Two drone batteries, 3.8 kg together and 76 mm tall, lie on a sheet tray under a 2 mm deck. Please design the posts that hang the tray from the deck. There are four, at x = -68 and 98, y = ±72 from the deck's centre.

The packs slide in lengthwise between the posts and may reach y = ±67. Both deck and tray (1.5 mm sheet) have 3.4 mm holes for M3 x 8 screws. Above the packs, the heads of other M3 screws stand 1.65 mm down from the deck. The eyes of the packs' strap go round the rear pair. A hard landing is 6 g, so 224 N on the four. It gets damp and dusty there. We need 200 a year.

Each post carries 224 / 4 = 56 N in tension. That is little, so the screws set the size. A 7 mm round bar leaves 2 mm of metal round an M3 thread, and its side stays 1.5 mm clear of the widest pack.

The length is 80 mm: the pack's 76 plus 4 mm, so that it slides in under the deck without rubbing. The screw heads there take 1.65 mm of the 4 and leave 2.35.

It is turned from 6061 and anodised. Both ends are tapped M3, 8 mm deep, for 6 mm of screw at the deck and 6.5 at the tray. As the ends are the same, a post can't go in upside down. The rims have 0.3 mm chamfers. The outside is plain and round, which lets the strap's eye turn on it.

CAD program (CadQuery, mm):

```python
"""Tray post."""

import cadquery as cq

PITCH = {3: 0.5, 4: 0.7}
POST_D = 7
POST_THREAD = 8
TRAY_POST_L = 80


def pilot_depth(d, depth):
    return depth + 3 * PITCH[d]


def tapped(body, face, d, depth):
    return (
        body.faces(face)
        .workplane()
        .cboreHole(d - PITCH[d], d, depth, pilot_depth(d, depth))
    )


length = TRAY_POST_L

part = cq.Workplane("XY").circle(POST_D / 2).extrude(length).edges("%CIRCLE").chamfer(0.3)
for face in (">Z", "<Z"):
    part = tapped(part, face, 3, POST_THREAD)

result = part
```
